Design the plastic body of a two-port shielded RJ45 jack, 600,000 a year. Zero is the board's top, the jack's front face and its middle.

Ports to IEC 60603-7 sit at x = ±7.94, their floors at z = 2.7. A latched plug must hold 75 N, pulling at z = 6.1. A 0.2 mm shield wraps the body, 31.5 x 13.6 x 15.6 deep outside; its springs, 2.4 high at z = 6.1, need pockets to 6.6 either side of each port's middle.

Eight contacts a port, at 1.02 pitch, lie below the plug from y = 1.8 back, up to z = 2.63. Their 0.45 wide arms slope up to tips at y = 9.3. Keep the tips apart and hold them down at z = 5. The contacts stand in a carrier 1.2 thick that needs a 27 x 5 seat, y = 9 to 14.

The 1.6 board starts at y = 4.5 and has 2.5 holes at x = ±13.4, y = 7.2. The body goes on, in its shield, after the contacts are wave soldered; an iron then solders the shield's two earth pins.

Since the body never meets the solder bath, flame-retardant ABS is good enough, and cheap at this number. The iron's heat still reaches it through the shield's pins, and ABS softens near 100 °C: the joints must be quick, and a soldering trial must show that the walls beside them keep their shape. It is injection moulded, with one slide forming both ports.

The plug stops 8.5 mm behind the face. Its latch snaps behind two catches, 2.4 mm back, either side of a 4.06 mm gap. They bear 75 N over about 2 × 5 mm², or 7.5 MPa of shear.

A comb in the rear wall has 0.55 mm slots for the contact tips, leaving 0.47 mm webs, and its roof holds the tips down. The slots widen to 0.8 mm at the bottom, so that the body finds all sixteen tips as it is pressed on.

Two pegs pass through the board and are melted into 4 mm heads. They are the weak spot. The pull tips the body over the board's edge, 2.7 mm ahead of them, and the nearer peg takes 80%: 75 × 6.1 / 2.7 × 0.8 / 4.9 mm² = 28 MPa. The same pull shears it at 75 × 0.8 / 4.9 = 12 MPa. Together that is √(28² + 3 × 12²) = 35 MPa, close to the 40 or so at which this ABS yields, if the shield's two soldered pins give no help. That needs a pull test.

The part in CadQuery (millimetres):

```python
"""Jack housing. The pegs are plain studs until the housing stands on its board."""

from math import cos, radians, sin, tan
import cadquery as cq

PORT_PITCH = 15.88
PORTS = [-PORT_PITCH / 2, PORT_PITCH / 2]
BOARD_T = 1.6
PEG_HOLE = 2.5
PORT_W, PORT_H, PORT_Z = 11.9, 6.8, 2.7
LATCH_W, LATCH_H, KEY_W = 6.3, 8.4, 4.06
CATCH_Y, STOP_Y, NOSE_Y, NOSE_Z, PIN_PITCH = 2.4, 8.5, 11, 7, 1.02
PIN_XS = [(3.5 - i) * PIN_PITCH for i in range(8)]  # pins 1 to 8
JACK_W, JACK_H = 31.5, 13.6
JACK_D, WALL, DRAFT, ROOT_R = 15.6, 1.2, 0.5, 0.3
PEG_D, HEAD_D, HEAD_H, PEGS = 2.4, 4, 1.3, [(-13.4, 7.2), (13.4, 7.2)]  # pegs, heat staked under the board
PEG_L = (PEG_HOLE**2 * BOARD_T + HEAD_D**2 * HEAD_H) / PEG_D**2
COMB_W, COMB_D, COMB_LEAN, COMB_MOUTH, COMB_LEAD = 0.55, 1.05, 0.6, 0.8, 1  # slots for the contacts' tips and their funnels
CHANNEL_W, CHANNEL_H, CORE_W = 8.3, 3, 1.6  # room for the contacts, core-out between the ports
CARRIER_W, CARRIER_Y0, CARRIER_Y1, CARRIER_T = 27, 9, 14, 1.2  # the carrier's seat
SHIELD_T = 0.2
SHIELD_R = 0.6
SPRING_W, SPRING_Z, SPRING_SLIT, SPRING_POCKET = 2.4, PORT_Z + PORT_H / 2, 0.3, 6.6
CONTACT_T = 0.4
CONTACT_R = 0.8
HAIRPIN_Z = 1.35
ARM_L = 5.6
ARM_ANGLE = 26
RUN_Z = HAIRPIN_Z + CONTACT_R + CONTACT_T / 2
COMB_Z = RUN_Z + ARM_L * sin(radians(ARM_ANGLE)) + CONTACT_T / 2 * cos(radians(ARM_ANGLE))


def span(u0, u1, v0, v1, r=0):
    """A rectangle between two pairs of sizes."""
    face = cq.Sketch().push([((u0 + u1) / 2, (v0 + v1) / 2)]).rect(abs(u1 - u0), abs(v1 - v0)).reset()
    return face.vertices().fillet(r).reset() if r else face


def flared(plane, u0, u1, v0, v1, length, r=0):
    """A core that starts as a rectangle on the plane and opens out with the draft."""
    u0, u1 = sorted((u0, u1))
    g = length * tan(radians(DRAFT))
    mouth = span(u0 - g, u1 + g, v0 - g, v1 + g, r + g if r else 0)
    return plane.placeSketch(span(u0, u1, v0, v1, r), mouth.moved(cq.Location((0, 0, length)))).loft(ruled=True)


def both_sides(half):
    """The closed outline of a symmetric face, from the corners of its right half going up."""
    return [*half, *[(-u, v) for u, v in reversed(half)], half[0]]


def at_y(y):
    """The x-z plane at depth y; it extrudes toward the front."""
    return cq.Workplane("XZ", origin=(0, y, 0))


def at_z(z):
    """The x-y plane at height z."""
    return cq.Workplane("XY", origin=(0, 0, z))


def port_cores():
    """The rooms that the contacts' tips, the plugs and the shield's springs take."""
    # The comb leans as the tips swing, and its funnels gather them from below
    slots = (
        cq.Sketch()
        .push([(p + x, 0) for p in PORTS for x in PIN_XS])
        .polygon(both_sides([(COMB_MOUTH / 2, CHANNEL_H), (COMB_W / 2, CHANNEL_H + COMB_LEAD), (COMB_W / 2, COMB_Z)]))
        .reset()
    )
    lean = (
        cq.Workplane("YZ")
        .polyline([
            (STOP_Y, CHANNEL_H),
            (STOP_Y + COMB_D + COMB_LEAN, CHANNEL_H),
            (STOP_Y + COMB_D, COMB_Z),
            (STOP_Y, COMB_Z),
        ])
        .close()
        .extrude(JACK_W / 2, both=True)
    )
    cores = at_y(STOP_Y).placeSketch(slots).extrude(-COMB_D - COMB_LEAN).intersect(lean)
    for x in PORTS:
        wedge = (
            cq.Workplane("YZ", origin=(x, 0, 0))
            .polyline([(STOP_Y, CHANNEL_H), (STOP_Y + COMB_LEAN, CHANNEL_H), (STOP_Y, COMB_Z)])
            .close()
            .extrude(CHANNEL_W / 2, both=True)
        )
        plug = flared(at_y(STOP_Y), x - PORT_W / 2, x + PORT_W / 2, PORT_Z, PORT_Z + PORT_H, STOP_Y)
        spring_h = SPRING_W / 2 + SPRING_SLIT
        springs = flared(
            at_y(STOP_Y), x - SPRING_POCKET, x + SPRING_POCKET, SPRING_Z - spring_h, SPRING_Z + spring_h, STOP_Y
        )
        latch = (
            at_y(CATCH_Y)
            .placeSketch(span(x - LATCH_W / 2, x + LATCH_W / 2, PORT_Z, PORT_Z + LATCH_H))
            .extrude(CATCH_Y)
        )
        key = at_y(CATCH_Y).placeSketch(span(x - KEY_W / 2, x + KEY_W / 2, PORT_Z, JACK_H)).extrude(CATCH_Y)
        cores = cores.union(wedge).union(plug).union(springs).union(latch).union(key)
    return cores


def underside_cores():
    """The seat of the contact carrier and the channels in which the contacts lie."""
    cores = at_z(0).placeSketch(span(-CARRIER_W / 2, CARRIER_W / 2, CARRIER_Y0, CARRIER_Y1)).extrude(CARRIER_T)
    channels = (
        at_z(0)
        .placeSketch(
            *[span(x - CHANNEL_W / 2, x + CHANNEL_W / 2, WALL, CARRIER_Y1) for x in PORTS],
            span(-CORE_W / 2, CORE_W / 2, WALL + SHIELD_T, CARRIER_Y0 - WALL, ROOT_R),
        )
        .extrude(CHANNEL_H)
    )
    return cores.union(channels)


staked = True

half, top, back = JACK_W / 2 - SHIELD_T, JACK_H - SHIELD_T, JACK_D - SHIELD_T
beside, rim = LATCH_W / 2 + WALL, WALL + 2 * SHIELD_T
jack = (
    at_z(0)
    .placeSketch(span(-half, half, SHIELD_T, back))
    .extrude(top, taper=DRAFT)
    .edges(">Z")
    .fillet(SHIELD_R)
    .cut(port_cores())
    .cut(underside_cores())
)
# Windows that free the catches and take the plug's nose
for x in PORTS:
    jack = jack.cut(flared(at_z(NOSE_Z), x - LATCH_W / 2, x + LATCH_W / 2, CATCH_Y, NOSE_Y + WALL, top))
# Core-outs behind, over and between the ports
jack = jack.cut(
    flared(at_z(CHANNEL_H + WALL), rim - JACK_W / 2, JACK_W / 2 - rim, NOSE_Y, JACK_D - rim, top, ROOT_R)
)
for u0, u1 in [
    (PORTS[0] + beside, PORTS[1] - beside),
    *[(s * (PORTS[1] + beside), s * (JACK_W / 2 - rim)) for s in (-1, 1)],
]:
    jack = jack.cut(flared(at_z(PORT_Z + PORT_H + WALL), u0, u1, rim, NOSE_Y - WALL, top, ROOT_R))

if staked:
    pegs = at_z(0).pushPoints(PEGS).circle(PEG_HOLE / 2).extrude(-BOARD_T)
    heads = at_z(-BOARD_T - HEAD_H).pushPoints(PEGS).circle(HEAD_D / 2).extrude(HEAD_H)
    jack = jack.union(pegs.union(heads))
else:
    jack = jack.union(at_z(0).pushPoints(PEGS).circle(PEG_D / 2).extrude(-PEG_L, taper=DRAFT))

result = jack
```
